People walking behind a delivery robot should see its state from a glowing line round the back half of its head. The line sits where the hood rests over the head shell. Take the shell's top plane as zero; the hood's underside lies 1.5 mm above it. The hood's edge is a rounded curve, 188 mm to each side and 223 mm to the back of the origin, and it overhangs the shell by 7 to 8 mm at the middle of the sides and back, and by about 11 mm at the rear corners. A blue LED strip, 2 mm thick, is stuck round the shell from 4 to 12 mm below the plane, and its lead comes up over the shell's rim at the middle of the back. We need 3,000 bands a year. They have to hide the single LEDs and survive daily wiping.

The LEDs should read as one even line, so the band is moulded in opal polycarbonate, which scatters the light and takes knocks. A 2 mm skirt hangs 20 mm below the plane and covers the strip, which ends at 12 mm, with margin. It flares outward by 1 mm toward its lower edge, which is the draft that frees it from the mould. At the top a flange, 1.4 mm thick, reaches 16 mm inward into the 1.5 mm gap between shell and hood. There it is bonded, out of sight. A notch 12 mm wide in the flange's middle lets the strip's lead through. At 8 mm deep it would end right over the shell's rim, and the flange would block the lead's way up from the strip. So it is 12 mm deep, which opens it 4 mm beyond the rim. The band stops just behind the sides' middle, and its ends are cut on a slant.

The model, in build123d:

```python
"""Light band."""

import math
from build123d import *

FULLNESS = 3.3  # of the plan: 2 is an ellipse
HOOD_PLAN = dict(half=188, back=-223, front=243, full_back=2.8, full_front=3.6, taper=0.02)
HOOD_LIFT = 1.5
BAND_H, BAND_T, BAND_FLANGE, BAND_END_V = 20, 2, 16, -16


def outline(corners):
    """A face from corners (x, y) or (x, y, radius)."""
    points, runs = [Vector(*c[:2]) for c in corners], []
    for k, (corner, p) in enumerate(zip(corners, points)):
        a, b = (points[k - 1] - p).normalized(), (points[(k + 1) % len(points)] - p).normalized()
        radius, half = corner[2] if len(corner) > 2 else 0, math.radians(a.get_angle(b)) / 2
        leg = radius / math.tan(half)
        runs.append((p + a * leg, p + (a + b).normalized() * (radius / math.sin(half) - radius), p + b * leg) if radius else (p,))
    edges = []
    for run, following in zip(runs, runs[1:] + runs[:1]):
        if len(run) > 1:
            edges.append(Edge.make_three_point_arc(*run))
        if (following[0] - run[-1]).length > 1e-6:
            edges.append(Edge.make_line(run[-1], following[0]))
    face = Face(Wire(edges))
    return face if face.normal_at().Z > 0 else -face


def rounded(width, length, radius, x=0, y=0):
    return outline([(x + a * width / 2, y + b * length / 2, radius) for a, b in ((1, 1), (-1, 1), (-1, -1), (1, -1))])


def plan(half, back, front, full_back=FULLNESS, full_front=FULLNESS, taper=0, count=32):
    """Points and outward normals round a rounded plan, from the middle of the left side."""
    def point(turn):
        s, c = math.sin(turn), math.cos(turn)
        n = full_front if c > 0 else full_back
        r = (abs(s) ** n + abs(c) ** n) ** (-1 / n)
        y = r * abs(c) * (front if c > 0 else back)
        return Vector(-(half + taper * y) * r * s, y)
    turns = [2 * math.pi * (k / count + 0.25) for k in range(count)]
    return [(point(t), (point(t + 0.01) - point(t - 0.01)).cross(Vector(0, 0, 1)).normalized()) for t in turns]


def ring(points):
    return Wire([Edge.make_spline(list(points), periodic=True, parameters=list(range(len(points) + 1)))])


def hood_ring(inset, w):
    return ring([p - n * inset + Vector(0, 0, w) for p, n in plan(**HOOD_PLAN)])


def hood_prism(inset0, w0, inset1, w1):
    return Solid.make_loft([hood_ring(inset0, w0), hood_ring(inset1, w1)], ruled=True)


with BuildPart() as band:
    add(hood_prism(-0.8, -BAND_H, 0.2, HOOD_LIFT - 0.1))
    add(hood_prism(BAND_T - 0.8, -BAND_H - 1, BAND_T + 0.2, 0), mode=Mode.SUBTRACT)
    add(hood_prism(BAND_FLANGE - 0.1, -1, BAND_FLANGE, 3), mode=Mode.SUBTRACT)
    extrude(Plane.XY.offset(-1) * rounded(12, 24, 2, y=HOOD_PLAN["back"] + BAND_FLANGE), 4, mode=Mode.SUBTRACT)  # for the strip's lead: opens 4 beyond the shell's rim
    extrude(Plane.YZ * outline([(BAND_END_V - 16, -BAND_H - 1), (300, -BAND_H - 1), (300, 3), (BAND_END_V, 3)]), 250, both=True, mode=Mode.SUBTRACT)

result = band.part
```
